Inside a drone's small camera housing a plate has to hold the camera and take the screws that close the housing. It is seen through three windows, and should make the housing look like a three-lens camera although only one is real.

Datum: the housing's tilt axis; x sideways, z up, in mm. The cavity's half outline runs through (8.2, −8.9), (8.6, −0.3), (10.9, 6.7) and (8.9, 8.9), about 0.1 tighter at its front wall, 7 ahead of the axis. The housing's outer face is 8.5 ahead. The camera has an 8 x 8 base and a 5.0 barrel, centred at (0, −4.2). Two 1.4 screws come from behind at (±6.4, 6.1), through seats 1 behind the axis. The upper windows are centred near (±6, 5). Yearly need: 100,000.

Shape matters more than strength here, so it is a 1 mm plate moulded in grey ABS and glued against the front wall, with about 0.1 mm of clearance round its edge.

The barrel passes a 5.1 mm hole and the camera's base sticks to the plate's back. Round the hole stands a ring of 7.2 mm. Two smaller rings of 4.8 mm at (±6, 5), each dished with a bead in the middle, pass for the other lenses. All rise 1.1 mm and so stay 0.4 mm behind the housing's face.

Two bosses run back 7 mm to the screw seats. The screws form their thread in 1.1 mm pilots and pull the back of the housing straight onto the plate, so the front needs no visible screw. The left corner is cut to a flat at x 10.1. The mould's gate sits there, and its stub stays clear of the cavity wall.

The model, in FreeCAD:

```python
"""Lens plate."""

import math
import FreeCAD as App
import Part
from FreeCAD import Vector

DRAFT = 1.0
PILOT_D = 1.1
BOSS_D = 3.2
HEAD_FRONT = [(9.3, -10, 1.8), (9.7, -0.5, 10), (12.2, 7, 1.4), (9.4, 10, 1.4)]  # half of it: x, z
HEAD_FACE = 8.5
HEAD_WALL = 1.1
FACE_T = 1.5
PLATE_T, LENS_Z, LENS_D, LENS_RING, DUMMY_AT, DUMMY_D = 1, -4.2, 5, 7.2, (6, 5), 4.8
HEAD_SCREW, HEAD_SEAT = (6.4, 6.1), 1  # x, z; y of the bosses' ends
PLATE_FLAT = 10.1  # x of a flat on the lens plate's left corner, which leaves room in the shell for what is left of its gate
FRONT_VIEW = App.Placement(Vector(0, 0, 0), App.Rotation(Vector(1, 0, 0), 90))  # draws (x, z), rises along -y


def both(half):
    """A whole outline from its half at +x."""
    return [*half, *((-x, *rest) for x, *rest in half[::-1] if x)]


def outline(points, grow=0.0, z=0.0):
    """A closed wire through counterclockwise corners (x, y, radius), moved outward by grow."""
    spots = [Vector(p[0], p[1], z) for p in points]
    corners = []
    for k, (spot, point) in enumerate(zip(spots, points)):
        come = (spot - spots[k - 1]).normalize()
        go = (spots[(k + 1) % len(spots)] - spot).normalize()
        bend = come.cross(go).z
        tip = spot + Vector(come.y + go.y, -come.x - go.x, 0) * (grow / (1 + come.dot(go)))
        r, half = max(point[2] + grow * math.copysign(1, bend), 0.2), math.acos(come.dot(go)) / 2
        reach = r * math.tan(half)
        middle = tip + (go - come).normalize() * (r * (1 / math.cos(half) - 1))
        corners.append([tip - come * reach, middle, tip + go * reach])
    edges = []
    for this, after in zip(corners, corners[1:] + corners[:1]):
        edges.append(Part.Arc(*this).toShape())
        edges.append(Part.LineSegment(this[-1], after[0]).toShape())
    return Part.Wire(edges)


def post(x, y, z0, z1, d, draft=0.0):
    """A pin or hole of diameter d at z0, which narrows toward z1 by the draft. It stands in the front view."""
    foot, way = Vector(x, y, z0), Vector(0, 0, z1 - z0)
    tall = abs(z1 - z0)
    if draft:
        shape = Part.makeCone(d / 2, d / 2 - tall * math.tan(math.radians(draft)), tall, foot, way)
    else:
        shape = Part.makeCylinder(d / 2, tall, foot, way)
    return shape.transformed(FRONT_VIEW.toMatrix())


SIDES = (1, -1)
PLATE_Y = HEAD_FACE - FACE_T  # of the lens plate's face, ahead of the axis

x, z = HEAD_SCREW
front = Part.Face(outline(both(HEAD_FRONT), -HEAD_WALL - 0.22, PLATE_Y - PLATE_T))
plate = front.extrude(Vector(0, 0, PLATE_T)).transformed(FRONT_VIEW.toMatrix())
plate = plate.fuse(post(0, LENS_Z, PLATE_Y, PLATE_Y + 1.1, LENS_RING, 8))
for s in SIDES:
    plate = plate.fuse(post(s * DUMMY_AT[0], DUMMY_AT[1], PLATE_Y, PLATE_Y + 1.1, DUMMY_D, 8))
    plate = plate.cut(post(s * DUMMY_AT[0], DUMMY_AT[1], PLATE_Y + 1.1, PLATE_Y + 0.5, DUMMY_D - 1.8, 15))
    plate = plate.fuse(post(s * DUMMY_AT[0], DUMMY_AT[1], PLATE_Y + 0.5, PLATE_Y + 0.8, 1.6, 45))
    plate = plate.fuse(post(s * x, z, PLATE_Y - PLATE_T, -HEAD_SEAT, BOSS_D + 0.2, DRAFT))
    plate = plate.cut(post(s * x, z, -HEAD_SEAT, PLATE_Y - PLATE_T - 0.6, PILOT_D))
plate = plate.cut(post(0, LENS_Z, 0, 12, LENS_D + 0.1))
plate = plate.cut(Part.makeBox(20 - PLATE_FLAT, 12, 24, Vector(PLATE_FLAT, -12, -12)))

result = plate.removeSplitter()
Part.show(result)
```
